One side of a robot's upper arm holds the belt drive of the elbow, and the belt has to be covered. Sizes are from the elbow's axis and from the casting's flat rim.

- The rim's outline is 98 mm wide at most. It ends in a 48 mm radius around the elbow's axis, and reaches 189.5 mm below that axis.
- One pulley, 36 mm across, turns on the elbow's axis and stands 7.5 mm above the rim. The other, 26 mm across, turns 156 mm lower and 9 mm to the side. It stands 8.5 mm above the rim.
- Four tapped bosses, level with the rim, lie 42 mm to each side, at 3 and 121.5 mm below the axis.
- People work beside the arm, so no sharp edges or proud screw heads.
- Fitters remove it to change the belt, with a straight driver.
- 1,000 a year, in the robot's colour.

The higher pulley sets the depth. With 12 mm outside and a 2.2 mm wall, the inside is 9.8 mm deep and clears the pulley by 1.3 mm. I mould it in ABS, coloured through, because the shape is a shallow tray that a simple two-part mould can make.

The edge rises 1.5 mm almost straight from the rim, then slopes inward by 8.5 mm all round, and the outer edge is rounded to 2 mm. Along the sides a person brushing the arm meets a slope and a rounded edge. At the elbow's end the flat face also falls away, one in three. This cut would take the rounding with it and miss the wish for no sharp edges, so I cut first and round afterwards. The face bends into the fall with a radius of 20 mm, which leaves 2 mm of wall there, and the 2 mm rounding runs on round the end. The mouths of the screw pockets would have nearly square corners, which miss the same wish, so they are rounded to 0.5 mm. Each pocket's floor meets its walls in a radius of 1 mm, so that the rounding of the mouth has no corner to turn.

The four M4 screws sit in pockets 11 mm wide. Cap heads on 4 mm of plastic would lie below the flat face, but their outer edges would stand up to about 4 mm above the line of the slope, which falls short of the wish for no proud heads. The screws therefore have button heads, 7.6 mm across and 2.2 mm high, on 3 mm of plastic. Such a head rises from 3 mm at its edge, where the slope is 4 mm high, to 5.2 mm in its middle, where the slope is 8.7 mm high. Each pocket runs out through the cover's edge. It therefore draws in the same direction as the rest and needs no slide in the mould, and a straight driver reaches every screw.

The part in build123d (millimetres):

```python
"""Near arm cover.

The elbow's axis runs along y, through x = 0 and z = 250; z points up the arm. The rim lies on y = 0, and the cover stands toward -y.
The shoulder's cheek belongs to another cover, which the same functions draw.
"""

import math
from functools import cache
from build123d import *

J2_AHEAD = 100
J2_HEIGHT = 320
UPPER_ARM = 250
NEAR = -1
POCKET_DRAFT = math.tan(math.radians(2))
CLEAR = {2.5: 2.9, 3: 3.4, 4: 4.5, 5: 5.5, 8: 9}
CHEEK_SLOPE = 38
CHEEK_ARCS = [(0, 0, 57), (54.5, -82.5, -40.5), (93, -16.5, 35), (116, 0, 50.5), (93, 16.5, 35), (54.5, 82.5, -40.5)]
CHEEK_SCREWS = [(1, -49.5), (1, 49.5), (120, -43), (120, 43)]
TINE_ARCS = [(-51, 115, 100), (345.5, 195, -300), (0, UPPER_ARM, 48), (-345.5, 195, -300), (51, 115, 100)]
TINE_HEEL = (-11, 98.5, 38)
REAR_HEEL = (4, 105.5, 45)
TINE_SCREWS = [(x, z) for x in (-42, 42) for z in (128.5, 247)]
COVER_HIGH, COVER_BEVEL, COVER_WALL, COVER_SEAT, COVER_POCKET = 12, 8.5, 2.2, 3, 11  # the seat is for button heads
COVER_BEND, POCKET_FLOOR, POCKET_MOUTH = 20, 1, 0.5  # radii: where the sloped end starts, round a pocket's floor, round its mouth


def polar(r, angle):
    return r * math.cos(math.radians(angle)), r * math.sin(math.radians(angle))


def on_cheek(u, v, *rest):
    """x and z of a place given along and across the shoulder's cheek."""
    c, s = polar(1, CHEEK_SLOPE)
    return (u * c + v * s - J2_AHEAD, J2_HEIGHT - u * s + v * c, *rest)


def side(y):
    """The plane at y; it is drawn on in x and z."""
    return Plane.XZ.offset(-y)


def spans(arcs, inset=0.0):
    """Start, middle, end and radius of each arc of an outline, with the outline moved in by inset."""
    normals = []
    for a, b in zip(arcs, arcs[1:] + arcs[:1]):
        way = Vector(b[:2]) - Vector(a[:2])
        normals.append(math.degrees(math.atan2(way.Y, way.X) - math.acos((a[2] - b[2]) / way.length)))
    out = []
    for (x, y, r), n0, n1 in zip(arcs, normals[-1:] + normals, normals):
        sweep = (n1 - n0) % 360 if r > 0 else -((n0 - n1) % 360)
        radius = max(r - inset, 0.8) if r > 0 else min(r - inset, -0.8)
        centre = Vector(x, y) - Vector(polar((radius - r + inset) / math.cos(math.radians(sweep / 2)), n0 + sweep / 2)) if radius != r - inset else Vector(x, y)
        out.append((*(centre + Vector(polar(radius, n0 + sweep * k)) for k in (0, 0.5, 1)), radius))
    return out


def outline(arcs, inset=0.0):
    """A closed line of arcs (x, y, radius), anticlockwise, joined by their tangents."""
    if len(arcs) == 1:
        return Wire.make_circle(arcs[0][2] - inset, Plane(origin=arcs[0][:2]))
    parts, edges = spans(arcs, inset), []
    for this, following in zip(parts, parts[1:] + parts[:1]):
        edges += [Edge.make_three_point_arc(*this[:3]), Edge.make_line(this[2], following[0])]
    return Wire(edges)


def lofted(plane, arcs, *rows):
    """A loft through one outline; each row is a place and an inset, and may bring its own outline."""
    return Solid.make_loft([plane(at) * outline(own[0] if own else arcs, inset) for at, inset, *own in rows], ruled=True)


def rod(plane, centre, d, start, end, d_end=None):
    a, b = (plane(at).from_local_coords(tuple(centre)) for at in (start, end))
    if d_end:
        return Solid.make_cone(d / 2, d_end / 2, (b - a).length, Plane(a, z_dir=b - a))
    return Solid.make_cylinder(d / 2, (b - a).length, Plane(a, z_dir=b - a))


def take(*solids):
    for solid in solids:
        add(solid, mode=Mode.SUBTRACT)


def edges_at(part, axis, *places):
    return [e for at in places for e in part.edges() if all(abs((e @ t).dot(axis.direction) - at) < 0.001 for t in (0, 0.5, 1))]


CHEEK = [on_cheek(*arc) for arc in CHEEK_ARCS]
CHEEK_HOLES = [on_cheek(*p) for p in CHEEK_SCREWS]
TINE = [REAR_HEEL, *TINE_ARCS, TINE_HEEL]


def screw_pockets(plane, arcs, screws, way, seat, top, d):
    """A recess for each screw head, which opens out through the cover's rim."""
    rim, pockets = outline(arcs), []
    for p in screws:
        out = (rim.distance_to_with_closest_points(Vector(p))[1] - Vector(p)).normalized() * d
        pockets.append([(*p, d / 2), (p[0] + out.X, p[1] + out.Y, d / 2 + 0.5)])
    recesses = []
    for pocket in pockets:
        with BuildPart() as recess:
            add(lofted(plane, pocket, (way * seat, 0), (way * top, (seat - top) * 2 * POCKET_DRAFT)))
            fillet(edges_at(recess, Axis.Y, way * seat), POCKET_FLOOR)
        recesses.append(recess.part)
    bosses = [lofted(plane, pocket, (-way, -1.3), (way * top, -1.3 - top * 2 * POCKET_DRAFT)) for pocket in pockets]
    return recesses, bosses


@cache
def side_cover_shapes(link, s):
    """Outside and room of a bevelled side cover, whose rim lies on y = 0."""
    arcs, screws = (CHEEK, CHEEK_HOLES) if link == "shoulder" else (TINE, TINE_SCREWS)
    recesses, bosses = screw_pockets(side, arcs, screws, s, COVER_SEAT, COVER_HIGH + 1, COVER_POCKET)
    brow = lambda less: Plane((0, s * (COVER_HIGH - less), UPPER_ARM + 31), z_dir=(0, -3 * s, -1))
    with BuildPart() as outside:
        add(lofted(side, arcs, (0, 0), (s * 1.5, 0.1), (s * COVER_HIGH, COVER_BEVEL)))
        if link == "arm":
            split(bisect_by=brow(0))
            fillet(edges_at(outside, Axis.Z, UPPER_ARM + 31), COVER_BEND)
        # each rounding starts from one edge, and runs on along all that join it smoothly: round the face and its sloped end, then round each mouth
        fillet(min(edges_at(outside, Axis.Y, s * COVER_HIGH), key=lambda edge: (edge @ 0.5).Z), 2)
        take(*recesses)
        flat = edges_at(outside, Axis.Y, s * COVER_HIGH)
        fillet([min(flat, key=lambda edge: (edge @ 0.5 - Vector(x, s * COVER_HIGH, z)).length) for x, z in screws], POCKET_MOUTH)
        take(*(rod(side, p, CLEAR[4], -s, s * (COVER_SEAT + 1), CLEAR[4] + 0.2) for p in screws))
    with BuildPart() as room:
        add(lofted(side, arcs, (-s * 0.5, COVER_WALL), (s, COVER_WALL + 0.2), (s * (COVER_HIGH - COVER_WALL), COVER_BEVEL + 1)))
        if link == "arm":
            split(bisect_by=brow(COVER_WALL + 0.1))
        take(*bosses)
    return outside.part, room.part


def shelled(outside, room):
    with BuildPart() as cover:
        add(outside)
        take(room)
    return cover.part


result = shelled(*side_cover_shapes('arm', NEAR))
```
